Design the cover that closes the underside of a small camera drone's fuselage. Coordinates: x from the middle, y towards the tail, z up from the ground.

- The hull's lower edge is at z = 11.1, from y = -34 to 48.5, about 19 mm either side of the middle. The cover continues its skin down to z = 8.4.
- Four 1.7 mm screws, 10 mm long with heads 3.2 mm across and 1.4 mm high, come from below at (±14.9, -14) and (±13.6, 44.3). They clamp the cover against frame bosses at z = 11.5 and also hold the hull.
- The frame has 2.1 mm locating holes at (13.6, 12) and (-13.6, 22), in a plate from z = 14.1 to 15.5.
- A downward sensor's 5 mm lens ends at z = 8.7, at (0, 16).
- A 2.4 mm light guide with a 4 mm collar comes down at (0, 38.5); its collar rests at z = 10.9.
- The camera's carrier needs all room ahead of y = -32 within 13.2 mm of the middle. Behind that, as far as y = -21.6, it and its servo hang over the cover, down to z = 9.7.

The circuit board above needs cooling air. 100,000 a year.

This is a shallow tray with several things to line up, so I mould it in ABS with a 1 mm wall, drawn straight up and down.

The screws also hold the hull, so their clamping must not bend the floor. Each passes through a boss that rises to the frame at z = 11.5. The head bears at z = 10.2, on 1.3 mm of plastic, and sits 0.4 mm inside the skin. Two 2 mm pins with tapered tips reach z = 15.3, through most of the frame's plate, and place the cover before any screw goes in. They are staggered along the length.

The sensor looks out through a 5.6 mm hole. The light guide has a 2.6 mm hole in a short boss, whose top carries its collar. Twelve slots of 9 x 1.2 mm, in two rows, let air to the board. At the nose the wall and floor are cut away to y = -31.8 and 13.4 mm either side, which leaves 0.2 mm round the carrier. Behind the cut the floor's top lies at z = 9.4, 0.3 mm under the carrier's servo, so nothing may stand on it there.

The model, in FreeCAD:

```python
"""Belly cover."""

import math
import FreeCAD as App
import Part
from FreeCAD import Vector

WALL = 1.0
DRAFT = 0.8
GAP = 0.1
SIDES = (1, -1)
SHELL_CLEAR = 1.9
SHELL_WELL = 3.6
RING_Z0 = 11.5
RING_CREASE_Z = 15.5
DECK_Z = RING_CREASE_Z
BEAMS = ((14.9, -14), (13.6, 44.3))
CASE_SCREWS = [(s * x, y) for x, y in BEAMS for s in SIDES]
BELLY_PINS, BELLY_PIN_D = ((13.6, 12), (-13.6, 22)), 2
FUSELAGE_ROWS = ((-46, 18.8, 19.2, 21.7, 16.3, 40.1), (-18, 18.9, 19.3, 22.1, 18.8, 40.1), (14, 18.7, 19.1, 20.6, 18.1, 39.2), (52, 18.3, 18.6, 18.9, 16.4, 37.2))
BELLY_Z = 8.4
BELLY_SEAM_Z = 11.1
WAIST_Z = 20
SHOULDER_Z = 29.3
BELLY_R = 2.2
CHIN_Y, LIP_Y, LIP_Z, FACE_HALF = -34, -43, 27.9, 19.6
CORNER_Y = -38.5
TAIL_Y, TAIL_LEAN, TAIL_CORNER = 49.5, 3, 1.4
RECESS_HALF = 13.4
BELLY_SEAT_Z = 10.2
VENT_YS, VENT_X, VENT_L, VENT_W = (2, 5, 8, 28, 31, 34), 9, 9, 1.2
FLOW_AT = (0, 16)
FLOW_LENS_D = 5
LAMP_AT = (0, 38.5)
LAMP_D = 2.4
LAMP_COLLAR_Z = 2.5


def run(height, angle=DRAFT):
    return abs(height) * math.tan(math.radians(angle))


def post(x, y, root, tip, d):
    """A drafted round post that points up, d across at its tip."""
    return Part.makeCone(d / 2 + run(tip - root), d / 2, tip - root, Vector(x, y, root))


def stud(x, y, root, tip, d):
    """A locating pin that points up, with a lead-in."""
    return turned([(0, root), (d / 2 + run(tip - root), root), (d / 2, tip - 0.4), (d / 2 - 0.3, tip), (0, tip)]).translated(Vector(x, y, 0))


def block(xs, ys, zs):
    (x0, x1), (y0, y1), (z0, z1) = sorted(xs), sorted(ys), sorted(zs)
    return Part.makeBox(x1 - x0, y1 - y0, z1 - z0, Vector(x0, y0, z0))


def turned(outline):
    """A solid of revolution about z from (r, z) corners."""
    points = [Vector(r, 0, z) for r, z in outline]
    return Part.Face(Part.makePolygon(points + points[:1])).revolve(Vector(0, 0, 0), Vector(0, 0, 1), 360)


def both(half):
    return -half, half


def slot(x, y, z, length, width, height):
    """An upright slot cutter, with its length along x."""
    r, c = width / 2, (length - width) / 2
    a, b = Vector(x - c, y - r, z), Vector(x + c, y - r, z)
    d, e = Vector(x + c, y + r, z), Vector(x - c, y + r, z)
    wire = Part.Wire([
        Part.LineSegment(a, b).toShape(),
        Part.Arc(b, Vector(x + c + r, y, z), d).toShape(),
        Part.LineSegment(d, e).toShape(),
        Part.Arc(e, Vector(x - c - r, y, z), a).toShape(),
    ])
    return Part.Face(wire).extrude(Vector(0, 0, height))


CHIN_SLOPE = (LIP_Y - CHIN_Y) / (LIP_Z - BELLY_SEAM_Z)


def facets():
    """The planes that break the nose's and the tail's lower corners on the right, as points and outward normals."""
    _, _, waist, shoulder, _, _ = FUSELAGE_ROWS[0]
    lip, corner = Vector(FACE_HALF, LIP_Y, LIP_Z), Vector(shoulder + 0.2, CORNER_Y, SHOULDER_Z)
    jaw = Vector(waist, CHIN_Y + CHIN_SLOPE * (WAIST_Z - 1 - BELLY_SEAM_Z), WAIST_Z - 1)
    tail = Vector(FUSELAGE_ROWS[-1][3] - TAIL_CORNER, TAIL_Y, SHOULDER_Z)
    return [(lip, (jaw - lip).cross(corner - lip).normalize()), (tail, Vector(1, 1, -0.09).normalize())]


def trough(origin, across, flanks, low, high, inset):
    """An upright outline with round lower corners; each flank is given by its places at low and at high."""
    up = Vector(0, 0, 1)
    r = BELLY_R - inset
    corners = []
    for s, (foot_at, head_at) in zip(SIDES, flanks):
        foot = origin + across * foot_at + up * low
        head = origin + across * head_at + up * high
        rise = (head - foot).normalize()
        out = (across * rise.z - up * rise.dot(across)) * s
        centre = foot + up * BELLY_R - across * (BELLY_R * (1 + out.z) / out.dot(across))
        start = centre + out * r
        top = start + rise * ((high - start.z) / rise.z)
        corners.append((top, start, centre + (out - up).normalize() * r, centre - up * r))
    (top0, start0, mid0, end0), (top1, start1, mid1, end1) = corners
    return Part.Wire([
        Part.LineSegment(top0, start0).toShape(),
        Part.Arc(start0, mid0, end0).toShape(),
        Part.LineSegment(end0, end1).toShape(),
        Part.Arc(end1, mid1, start1).toShape(),
        Part.LineSegment(start1, top1).toShape(),
        Part.LineSegment(top1, top0).toShape(),
    ])


def fuselage(inset=0.0):
    """The skin of the fuselage up to its waist, or the room that lies a wall's thickness inside it."""
    sections = [trough(Vector(0, y, 0), Vector(1, 0, 0), ((belly, waist), (-belly, -waist)), BELLY_Z, WAIST_Z, inset)
                for y, belly, waist, *_ in FUSELAGE_ROWS]
    body = Part.makeLoft(sections, True, False, False, 8)
    low, high = BELLY_Z - 0.3, WAIST_Z + 1
    tail = [TAIL_Y - run(SHOULDER_Z - z, TAIL_LEAN) for z in (low, high)]
    chin = [CHIN_Y + CHIN_SLOPE * (z - BELLY_SEAM_Z) for z in (low, high)]
    side = trough(Vector(-30, 0, 0), Vector(0, 1, 0), (tail, chin), low, high, inset)
    body = body.common(Part.Face(side).extrude(Vector(60, 0, 0)))
    for origin, normal in facets():
        for s in SIDES:
            at = origin - normal * inset
            beyond = Part.makeBox(100, 100, 50, Vector(-50, -50, 0))
            beyond.Placement = App.Placement(
                Vector(s * at.x, at.y, at.z),
                App.Rotation(Vector(0, 0, 1), Vector(s * normal.x, normal.y, normal.z)),
            ) * beyond.Placement
            body = body.cut(beyond)
    return body


floor = BELLY_Z + WALL
belly = fuselage().common(block(both(40), (-60, 60), (0, BELLY_SEAM_Z)))
belly = belly.cut(fuselage(WALL))
belly = belly.cut(block(both(RECESS_HALF), (-40, CHIN_Y + 2.2), (0, 20)))

wells = [post(x, y, floor - 0.3, RING_Z0, SHELL_WELL + 1.7) for x, y in CASE_SCREWS]
wells += [block((x, math.copysign(20, x)), (y - 1.5, y + 1.5), (floor - 0.3, BELLY_SEAM_Z)) for x, y in CASE_SCREWS]
wells = wells[0].multiFuse(wells[1:]).common(fuselage(WALL / 2))
belly = belly.fuse(wells).removeSplitter()
for x, y in CASE_SCREWS:
    belly = belly.cut(post(x, y, BELLY_Z - 1, BELLY_SEAT_Z, SHELL_WELL))
    belly = belly.cut(post(x, y, BELLY_Z, RING_Z0 + 1, SHELL_CLEAR))

pins = [stud(x, y, floor - 0.3, DECK_Z - 0.2, BELLY_PIN_D) for x, y in BELLY_PINS]
collar = post(*LAMP_AT, floor - 0.3, BELLY_Z + LAMP_COLLAR_Z, LAMP_D + 2)
belly = belly.multiFuse(pins + [collar]).removeSplitter()

openings = [slot(s * VENT_X, y, BELLY_Z - 1, VENT_L, VENT_W, 5) for s in SIDES for y in VENT_YS]
openings.append(Part.makeCylinder(FLOW_LENS_D / 2 + 0.3, 5, Vector(*FLOW_AT, BELLY_Z - 1)))
openings.append(Part.makeCylinder(LAMP_D / 2 + GAP, 5, Vector(*LAMP_AT, BELLY_Z - 1)))
for opening in openings:
    belly = belly.cut(opening)

result = belly
Part.show(result)
```
